The lowest piece of a drilling mast joins the ground foot to the rest of the mast and carries the pipe clamps. Lengths count from the foot plate's inner face.

- At 0 a foot plate is welded on. At 830 mm two 20 mm plates continue the mast; they are 250 mm high, with outer faces 200 mm apart.
- Guide bars are welded along the top and bottom, and two cylinder lugs underneath at 250 mm.
- Two brackets are welded to the right side at 577.5 and 682.5 mm. Each needs stiffening behind it.
- Pull on the string: 100 kN, on an axis 495 mm from the piece's centre line.
- Breaking a pipe joint twists it with 31 kNm.
- Mud, water and blows from pipe.
- Yearly need: 25.

Twist decides the form. An open section would wind up under 31 kNm, so I take a closed rectangular tube, 200 x 250 mm to meet the plates above it. With 10 mm walls the shear is 31e6 / (2 x 190 x 240 x 10) = 34 MPa.

The offset pull can bend it with 100 x 0.495 = 49.5 kNm. That gives about 84 MPa, plus 12 MPa of direct compression, even if the guide bars help with nothing. S355 has ample margin, and its welds to bars, lugs and brackets are routine.

Such a tube is a stock structural section, so the piece is simply sawn square to 830 mm. Its only holes are two drains. Both ends stay open until the stiffening plates are welded in, and the flat sides give brackets and lugs a seat.

With the mast upright the foot plate shuts the lower end, and the upper one stays open between the two plates, so without a drain the tube can hold over 30 l of water and mud, which rust it and can split it in frost. A 40 mm hole in each 250 mm side lets them out. The holes lie at mid-height and are centred 35 mm from the foot end, where the offset pull hardly bends the wall and the direct compression only rises to 13 MPa. The 15 mm of wall below them leaves room for the foot plate's weld. It keeps back 0.6 l, which can still rust the tube there but has room to freeze.

The part in OpenSCAD (millimetres):

```openscad
// Mast foot box.

$fn = 96;

// width, height, wall
MAST_BOX = [200, 250, 10];  // EN 10219
FOOT_BOX = [-100, 730];
DRAIN_D = 40;   // diameter
DRAIN_UP = 35;  // height of its middle above the foot plate

module oblong(w, h, r) {
    offset(r = r)
        square([w - 2 * r, h - 2 * r], center = true);
}

// The section of a box.
module stock(section) {
    w = section[0];
    h = section[1];
    wall = section[2];
    difference() {
        oblong(w, h, 2 * wall);
        oblong(w - 2 * wall, h - 2 * wall, wall);
    }
}

difference() {
    linear_extrude(height = FOOT_BOX[1] - FOOT_BOX[0])
        stock(MAST_BOX);
    // drains the upright mast through both high sides
    translate([0, 0, DRAIN_UP])
        rotate([0, 90, 0])
            cylinder(d = DRAIN_D, h = MAST_BOX[0] + 2, center = true);
}
```
